- Closes the underside of a reception robot's round base and holds ten floor sensors. Indoors; shoes kick it. 800 a year.
- Datum: floor level on the base's axis, front at -y, z up.
- Chassis plate above: underside at z 36, radius 252, M4 threads at (±205, ±108) and (±70, -60). Heads of M6 screws hang from it to z 32.7.
- Side covers: radius 264 from z 68 up. Their tongue hangs down to z 64 between radii 258.6 and 260.4 and must be held both ways.
- Passing through: driven wheels, x 188 to 232 on both sides, y ±72; castors, x ±17, y 158 to 252 at both ends; charging contacts 30 x 44 at (±110, 165); fixed props 10 x 36 at (±145, ±183), which must not load this part.
- Sensors 16 across at (±60, ±237), (±198, ±140) and (±123, -210).
- Nothing below z 27.5: the props' noses reach under this part.

A shallow dish with this many openings is a natural ABS moulding: one tool makes every hole along the pull. The wall is 3 mm, the underside stands at z 29, and the rim ends 0.4 below the side covers.

Six screw wells rise from the floor until their ends stand on the chassis plate. The M4 screws so clamp 3 mm of plastic against metal, and their heads stay sunk.

The tongue needs an inner wall. Instead of a second ring I use twenty short ribs, ten on each side. Near the top they stop about 3 mm from the outer wall, so the 1.8 mm tongue has about 0.6 on either side. They thin from 2.4 to 1.6 mm upward, so they leave the mould.

The ribs go on round the front and the rear. If the last ones stood 47° from the sides, then over 86° at each end, about 390 mm, nothing would stop a kick from pushing the tongue inward. So eight of the twenty stand at 68° and 83° from the sides, where they clear castors and sensors. The widest gap between two ribs is 22°, about 100 mm.

The wheel openings are 52 x 160, which leaves 4 mm beside each wheel. The castors' are 40 x 100, with 3 mm all round. The props get 1.5 mm, so their load goes past the band into the chassis.

The model, in CadQuery:

```python
"""Bottom band."""

import math
import cadquery as cq

SEAM = 0.4
DRAFT = 0.7  # bosses, degrees
BODY_WALL = 3
WELL = (8.6, 12, 3)  # M4 screw: bore, outside, floor
WELL_HOLE = 5.2  # the large covers' sizes scatter more
WELL_L = 14
BASE_R = 264
BAND_Z = 29
BASE_Z = 68
TONGUE_T, TONGUE_L, TONGUE_PLAY = 1.8, 4, 0.6  # the covers' lower edges stand between the bottom band's wall and its ribs
BAND_RIBS = [turn + s * angle for turn in (0, 180) for s in (1, -1) for angle in (4, 25, 47, 68, 83)]  # degrees from the sides; all round, so that no kick pushes the tongue inward
CHASSIS_R = 252
CHASSIS_Z = 36
WHEEL_X = 210
WHEEL_BAY = (184, 80)
CASTOR_Y = 205
CASTOR_BAY = (40, 100)
CLIFF_FRONT, CLIFF_D = [(60, -237), (123, -210), (198, -140)], 16  # the outer one runs in the tyre's track
CLIFF_REAR = [(x, -y) for x, y in CLIFF_FRONT[::2]]
CLIFF_AT = [(s * x, y) for s in (1, -1) for x, y in CLIFF_FRONT + CLIFF_REAR]
CONTACT_AT, CONTACT_SIZE = [(s * 110, 165) for s in (1, -1)], (30, 44)  # the dock's ramps pass between the rear castor and the skids
SKID_AT, SKID_T, SKID_L, SKID_ROOM = (145, 183), 10, 36, 1.5  # its seat under the chassis; its gap to the band
BAND_SCREWS = [(s * x, y) for s in (1, -1) for x, y in ((205, -108), (205, 108), (70, -60))]


def four_ways(point):
    return [(s * point[0], t * point[1]) for s in (1, -1) for t in (1, -1)]


def screw_cones(d, top, low):
    """Round bars at the screws, d across at the top; the draft widens them downward."""
    long = top - low
    cone = cq.Solid.makeCone(
        d / 2, d / 2 + long * math.tan(math.radians(DRAFT)), long, cq.Vector(0, 0, top), cq.Vector(0, 0, -1)
    )
    return cq.Workplane("XY").pushPoints(BAND_SCREWS).eachpoint(lambda loc: cone.moved(loc))


def band_body(inset):
    low, r, top = BAND_Z + inset, BASE_R - inset, BASE_Z - SEAM + inset
    return (
        cq.Workplane("XZ")
        .moveTo(0, low)
        .lineTo(r - 5, low)
        .threePointArc((r - 2.2, low + 1.2), (r - 1, low + 4))
        .lineTo(r, top)
        .lineTo(0, top)
        .close()
        .revolve(360, (0, 0, 0), (0, 1, 0))
    )


def band_rib():
    inner, back, low, top = CHASSIS_R + 1, BASE_R - BODY_WALL - 2 * TONGUE_PLAY - TONGUE_T, BASE_Z - TONGUE_L - 1, BASE_Z - SEAM
    side = (
        cq.Workplane("XZ")
        .polyline([
            (inner, BAND_Z + 2),
            (BASE_R - 3, BAND_Z + 2),
            (BASE_R - 1.5, low),
            (back + 0.2, low),
            (back - 0.4, top),
            (inner + 0.5, top),
        ])
        .close()
        .extrude(2, both=True)
    )
    drafted = (
        cq.Workplane("YZ")
        .polyline([(-1.2, BAND_Z), (1.2, BAND_Z), (0.8, BASE_Z), (-0.8, BASE_Z)])
        .close()
        .extrude(2 * BASE_R)
    )
    return side.intersect(drafted)


def openings(points, w, h, r):
    return cq.Workplane("XY").pushPoints(points).rect(w, h).extrude(CHASSIS_Z).edges("|Z").fillet(r)


# skin and screw wells
bore, outside, floor = WELL
room = band_body(BODY_WALL).cut(screw_cones(outside, CHASSIS_Z, CHASSIS_Z - WELL_L))
band = (
    band_body(0)
    .cut(room)
    .cut(screw_cones(bore, CHASSIS_Z - floor, CHASSIS_Z - WELL_L))
    .cut(
        cq.Workplane("XY", origin=(0, 0, CHASSIS_Z - floor - 1))
        .pushPoints(BAND_SCREWS)
        .circle(WELL_HOLE / 2)
        .extrude(floor + 2)
    )
)

# ribs behind the covers' tongues
rib = band_rib()
for angle in BAND_RIBS:
    band = band.union(rib.rotate((0, 0, 0), (0, 0, 1), angle))

# openings in the floor
band = (
    band
    .cut(openings([(WHEEL_X, 0), (-WHEEL_X, 0)], 2 * (WHEEL_X - WHEEL_BAY[0]), 2 * WHEEL_BAY[1], 6))
    .cut(openings([(0, CASTOR_Y), (0, -CASTOR_Y)], *CASTOR_BAY, 6))
    .cut(cq.Workplane("XY").pushPoints(CLIFF_AT).circle(CLIFF_D / 2 + 0.2).extrude(CHASSIS_Z))
    .cut(openings(CONTACT_AT, CONTACT_SIZE[0] + 2, CONTACT_SIZE[1] + 2, 4))
    .cut(openings(four_ways(SKID_AT), SKID_T + 2 * SKID_ROOM, SKID_L + 2 * SKID_ROOM, SKID_ROOM))
)

result = band
```
